Two 3/8-16 UNC bolts, 30 mm apart, clamp a pair of nylon jaws on outdoor cables, and this piece is what they screw into: 50,000 a year. It has to spread 17.8 kN from each bolt over the back of the lower jaw, and keep both bolts square to that jaw while the other one rocks. Its seat is a pocket 55 mm long and 32 mm wide, centred on the bolts, with a convex cylindrical floor of 49 mm radius whose axis runs parallel to the line of bolts. It may stand out of the pocket.

Thread length comes first. A bar 9.5 mm thick gives one bolt diameter of engagement, about six threads, so no separate nuts are needed and the bolts are held upright. It is also a stock size, 3/8 in flat bar.

I cut it to 54 × 31 mm, which leaves about half a millimetre of play a side in the pocket, and arch it to 49 mm radius so that it beds on the whole floor. The two holes leave 35 mm of steel on the centre line, so bending gives 17,800 × 7.75 / (35 × 9.5² / 6) = 262 MPa with the load shared evenly. S355 yields at 355, so it needs no hardening.

Drilling and tapping come after arching, because bending would distort finished threads. The corners are rounded to 2 mm, and zinc plating keeps off rust.

The part in build123d (millimetres):

```python
"""Bottom plate. Tapped for both bolts, which it keeps square to the lower half."""

from build123d import *

LENGTH = 70
ARCH_H = 15
ARCH_R = 56
RECESS_DEPTH = 7
PLATE_L, PLATE_W, PLATE_CORNER = 54, 31, 2
BOTTOM_T = 9.5  # 3/8 in flat bar, for one diameter of thread
BOLT_X = 15
BOLT_D = 9.525
ARCH_Z = ARCH_R - ARCH_H  # axis of the jaw's arched back, the pocket's floor and the plate
BED_R = ARCH_R - RECESS_DEPTH
BOLTS = [(-BOLT_X, 0), (BOLT_X, 0)]


def roller(radius, z, y=0):
    """A long cylinder along x."""
    return Solid.make_cylinder(radius, 2 * LENGTH, Plane((-LENGTH, y, z), x_dir=(0, 0, 1), z_dir=(1, 0, 0)))


def arched_plate(thickness):
    """It beds on the whole floor of the pocket, whose crown is at z = -8, with the jaw above it; x = y = 0 is midway between the bolts."""
    with BuildPart() as part:
        with BuildSketch(Plane.XY.offset(-2 * ARCH_H)):
            RectangleRounded(PLATE_L, PLATE_W, PLATE_CORNER)
        extrude(amount=2 * ARCH_H)
        add(roller(BED_R + thickness, ARCH_Z) - roller(BED_R, ARCH_Z), mode=Mode.INTERSECT)
    return part.part


with BuildPart() as part:
    add(arched_plate(BOTTOM_T))
    with Locations(*BOLTS):
        Hole(BOLT_D / 2)

result = part.part
```
